Two screw wells, 5.5 mm across, show on the outside of a toy robot's left thigh. This blue trim covers them. Datum: the foot of a flat pad on the thigh, which leans inwards by 11° as it rises. Sizes in mm.

- The pad's corners, as (backwards, up along the pad): (−11, 46), (7, 45), (8, 9), (−8, −4), (−22, 2), (−19, 31), rounded by 7, 7, 5, 4, 4 and 40. The plate should match it.
- The wells lie 11 forward, 23.5 up, and 2 forward, 7 up (upright heights).
- The thigh has two level holes, 3 across, at 3 forward, 30.5 up, and 13 forward, 10 up.
- It goes on last. A child's 20 N may not take it off.
- 100,000 a year.

Glue alone would let the plate slide while it sets, so I add two hollow pegs of 2.94 mm that enter the thigh's holes by 2.4 mm. They run level, as the holes do, and not square to the leaning pad. Sideways, they share the 20 N. Shear is only about 1.8 MPa, but the pegs cross the hollow first, and the thigh's 1.8 mm wall bears on them about 4.5 mm from their roots: 10 N × 4.5 mm / 2.4 mm³ = 19 MPa in bending. ABS yields at about 40 MPa, so they hold.

The plate is injection moulded ABS, 5 mm high and hollow from behind, with a wall of about 1.5 mm. A solid block that thick would sink on its visible face. Solid pegs would do the same on a small scale: 2.94 mm thick on a 1.5 mm wall, they would leave two sink marks under the paint. So each has a core hole 5.8 mm deep from its tip, which narrows from 1.3 to 1.2 mm to slip off the mould's pin. That leaves the peg a wall of 0.8 to 0.9 mm, and raises its bending stress only from 18 to 19 MPa. The open back also clears the screw wells.

Its sides lean in by 0.8 mm over the first 3.8 mm, then a wide bevel takes off 2 mm more, so there is no sharp edge to catch a finger. A small conical dimple marks the lower end. The plate is sprayed metallic blue before it is glued on.

CAD program (OpenSCAD, mm):

```openscad
// Left thigh plate, where it sits on the robot: x to the robot's left, y backwards, z up from the floor. The pad's foot, the brief's datum, is at (72.6, 0, 146.5).

$fn = 96;

PEG_D = 3;  // of trims that are glued on
THIGH_PLATE = [[-11, 46, 7], [7, 45, 7], [8, 9, 5], [-8, -4, 4], [-22, 2, 4], [-19, 31, 40]];  // clockwise corners (u, v, radius)
PLATE_FOOT = [72.6, 146.5];  // (x, z)
PLATE_LEAN = 11;  // about its foot
PLATE_HIGH = 5;
PLATE_PEGS = [[-3, 177], [-13, 156.5]];  // (y, z)
PLATE_DIMPLE = [-5, 6];
PLATE_DIMPLE_D = 2.6;

function unit(v) = v / norm(v);

// The rounded corner p between its neighbours, on an outline set in by inset.
function corner(before, p, after, inset) =
    let (
        u = unit([p.x - before.x, p.y - before.y]),
        v = unit([after.x - p.x, after.y - p.y]),
        bend = atan2(cross(u, v), u * v),
        r = p[2],
        centre = [p.x, p.y] + [u.y + v.y, -u.x - v.x] * r / (1 + u * v),
        start = atan2(u.x, -u.y),
        steps = $fn / 4
    )
    [for (i = [0:steps])
        let (a = start + bend * i / steps)
        centre + (r - inset) * [cos(a), sin(a)]];

// A convex outline with rounded corners, set in by inset.
function outline(points, inset = 0) =
    let (n = len(points))
    [for (i = [0:n - 1])
        each corner(points[(i + n - 1) % n], points[i], points[(i + 1) % n], inset)];

// An outline carried through levels [height, inset], with flat sides and conical corners.
module stepped(points, levels) {
    rings = [for (level = levels) outline(points, level[1])];
    n = len(rings[0]);
    last = len(levels) - 1;
    polyhedron(
        points = [for (k = [0:last]) for (p = rings[k]) [p.x, p.y, levels[k][0]]],
        faces = concat(
            [[for (i = [n - 1:-1:0]) i]],
            [for (k = [0:last - 1]) for (i = [0:n - 1])
                let (a = k * n + i, b = k * n + (i + 1) % n)
                each [[a, b, b + n], [a, b + n, a + n]]],
            [[for (i = [0:n - 1]) last * n + i]]
        )
    );
}

// A round post or hole of diameter d at h0; it narrows toward h1 by the draft.
module post(at, d, h0, h1, draft = 0) {
    high = abs(h1 - h0);
    translate([at.x, at.y, h0])
        rotate([h1 < h0 ? 180 : 0, 0, 0])
            cylinder(h = high, r1 = d / 2, r2 = d / 2 - high * tan(draft));
}

// Seen from the robot's left: x along y, y up, z to the left.
module side() {
    rotate([90, 0, 90]) children();
}

module plate_plane() {
    translate([PLATE_FOOT[0], 0, PLATE_FOOT[1]])
        rotate([0, -PLATE_LEAN, 0])
            side() children();
}

module plate_skin(t) {
    stepped(THIGH_PLATE, [
        [-t, t * 0.7],
        [PLATE_HIGH - 1.2 - t / 2, 0.8 + t],
        [PLATE_HIGH - t, 2.8 + t / 2]
    ]);
}

// The x of the plate's back plane at height z.
function plate_x(z) = PLATE_FOOT[0] - (z - PLATE_FOOT[1]) * tan(PLATE_LEAN);

module plate() {
    difference() {
        union() {
            plate_plane()
                difference() {
                    plate_skin(0);
                    plate_skin(1.5);
                }
            for (at = PLATE_PEGS) {
                x = plate_x(at[1]);
                side() post(at, PEG_D - 0.06, x + PLATE_HIGH - 1, x - 2.4);
            }
        }
        plate_plane()
            post(PLATE_DIMPLE, PLATE_DIMPLE_D, PLATE_HIGH + 0.1, PLATE_HIGH - 0.5, 30);
        for (at = PLATE_PEGS) {
            x = plate_x(at[1]);
            side() post(at, 1.3, x - 2.5, x + 3.4, 0.5);  // cored, against a sink mark on the face
        }
    }
}

plate();
```
